- One spring that holds two folding tools of a pocket knife, open and shut, with no lock.
- Datum: handle centre, x to the tail, y to the back. The layer is 1.52 mm thick.
- End tool: pivot (-37, -1.6); flats 3.6 mm from it, round butt 4.6 mm. Open, its shoulder stands 4.5 mm beyond the pivot toward the head and must be stopped.
- Back tool: pivot (1, 7.2); flats 2.5 mm from it, corner about 3 mm. Open at 87 degrees, its back stands at x = -2 and must be stopped.
- Fixed pins, 2.42 mm: (-7, 5.2) and (39, -3).
- Folded tools stay below y = 0 from x = -11 on, with the tip below y = -8, and above y = 4.7 along the back.
- Opening force at the nail, about 60 mm out: 3 to 20 N.
- Damp; 600,000 a year.

Two tangs push on this part from opposite sides, so it works as a beam: held at the head and tail, pressed in at the middle. It is blanked from spring-hard 301 strip, 1.52 mm thick, and bends edgewise.

The arm to the head deepens from about 2.7 to 3.6 mm, the seat under the back tool is 4.1 mm deep, and the tail 3.3 mm. The pin at (-7, 5.2) stands in a slot 1 mm longer than its hole, across the handle, so that the middle can move in. The tail slot gives 0.4 mm along the handle as the beam bows.

It is blanked out of its fitted shape: the head foot and the seat each stand 0.5 mm into their tangs, so they press even on the flats. The end of the foot stops the end tool's shoulder, and a step with a small lip stops the back tool.

The opening force sets these depths. With 0.5 mm less along the inner edge of the arm, seat and tail, the estimated force would be 2.0 to 2.4 N, short of 3 N by up to a third. The beam is about 1.55 times as stiff as that, for an estimated 3.1 to 3.7 N, which must be tested. The depth costs a fifth more strain: with one tool moving it is estimated to stay below 0.6% or about 1,150 MPa, which the strip's proof stress must exceed. Pressed in 1 mm, the seat still clears y = 0 by 0.1 mm.

The model, in CadQuery:

```python
"""Thin spring."""

from math import atan2, cos, degrees, hypot, radians, sin
import cadquery as cq


def turned(x, y, angle):
    a = radians(angle)
    return x * cos(a) - y * sin(a), x * sin(a) + y * cos(a)


THIN = 1.52
HEAD, ANCHOR, BACK, TAIL = (-37, -1.6), (-7, 5.2), (1, 7.2), (39, -3)
PIN_HOLE = 2.5
PIN_D = 2.42
TAIL_END = [(38.8, -8, 0.6), (44.5, -4.7, 9.5)]
FLAT = 3.6
SHOULDER = 4.5
KICK = 11
BACK_FLAT, BACK_STOP, BACK_KICK = 2.5, 3, 7
END_PRELOAD = 0.5
SEAT_PRELOAD = 0.5
HEAD_TILT = 2
SPRING_IN, SPRING_OUT, SPRING_BACK, SPRING_FLOAT, SPRING_SLIDE = 1.1, 4.4, 9.7, 1, 0.4  # pressed in 1 mm, the inner edge just clears the folded tools
ANCHOR_SLOT, TAIL_SLOT = (ANCHOR, (ANCHOR[0], ANCHOR[1] + SPRING_FLOAT)), (TAIL, (TAIL[0] - SPRING_SLIDE, TAIL[1]))
BOSS_X, BLOCK_X = -10.7, 35  # where the metal round the anchor pin and round the tail pin begins
END_STOP = SHOULDER + PIN_HOLE - PIN_D  # its end stops the shoulder, once the pin's play is taken up
LIP_X, UNDERCUT = BACK[0] - BACK_STOP + 0.2, 1.3  # only the lip of the step stops the back tool


def foot(pin, corners, middle, tilt):
    """A spring's end as blanked, from its corners about the pin as fitted: it is lifted, and turns about its middle line."""
    return [(pin[0] + u, pin[1] + middle + v - END_PRELOAD, r) for x, y, r in corners for u, v in [turned(x, y - middle, tilt)]]


def spring_top(preload):
    """From the tail over the back tool's seat and step to the head."""
    seat = BACK[1] - BACK_FLAT + preload
    return [(17, SPRING_OUT, 10), (BACK[0] + BACK_KICK + 1, seat, 5), (LIP_X - UNDERCUT, seat, 2.2), (LIP_X, SPRING_BACK, 0.3), (-38.5, 8.7, 4)]


HEAD_FOOT = foot(HEAD, [(-END_STOP, 8.6, 1), (-END_STOP, FLAT, 0.7), (KICK + 1, FLAT, 0.6), (KICK + 1, 5.8, 1)], 9, HEAD_TILT)
SPRING_ARM = [*HEAD_FOOT, (-34.5, 4.2, 0.9), (-34.5, 6.2, 0.9), (-11.3, 5.8, 2.5)]
SPRING = [*SPRING_ARM, (BOSS_X, SPRING_IN, 1.5), (BLOCK_X, SPRING_IN, 2), (BLOCK_X, -4.5, 3), *TAIL_END, (44.5, SPRING_OUT, 2), *spring_top(SEAT_PRELOAD)]


def outline(corners):
    points = [(x, y) for x, y, _ in corners]
    sketch = cq.Sketch().polygon([*points, points[0]])
    for x, y, r in corners:
        sketch = sketch.reset().vertices(cq.selectors.NearestToPointSelector((x, y, 0))).fillet(r)
    return sketch.reset()


def back_spring(corners, thickness, *slots):
    """The pins stand in slots: the back tool presses the spring's middle in past the anchor pin, and its tail slides as it bows."""
    part = cq.Workplane("XY").placeSketch(outline(corners)).extrude(thickness)
    for (x0, y0), (x1, y1) in slots:
        dx, dy = x1 - x0, y1 - y0
        slot = (
            cq.Workplane("XY")
            .moveTo((x0 + x1) / 2, (y0 + y1) / 2)
            .slot2D(hypot(dx, dy) + PIN_HOLE, PIN_HOLE, degrees(atan2(dy, dx)))
            .extrude(thickness)
        )
        part = part.cut(slot)
    return part


result = back_spring(SPRING, THIN, ANCHOR_SLOT, TAIL_SLOT)
```
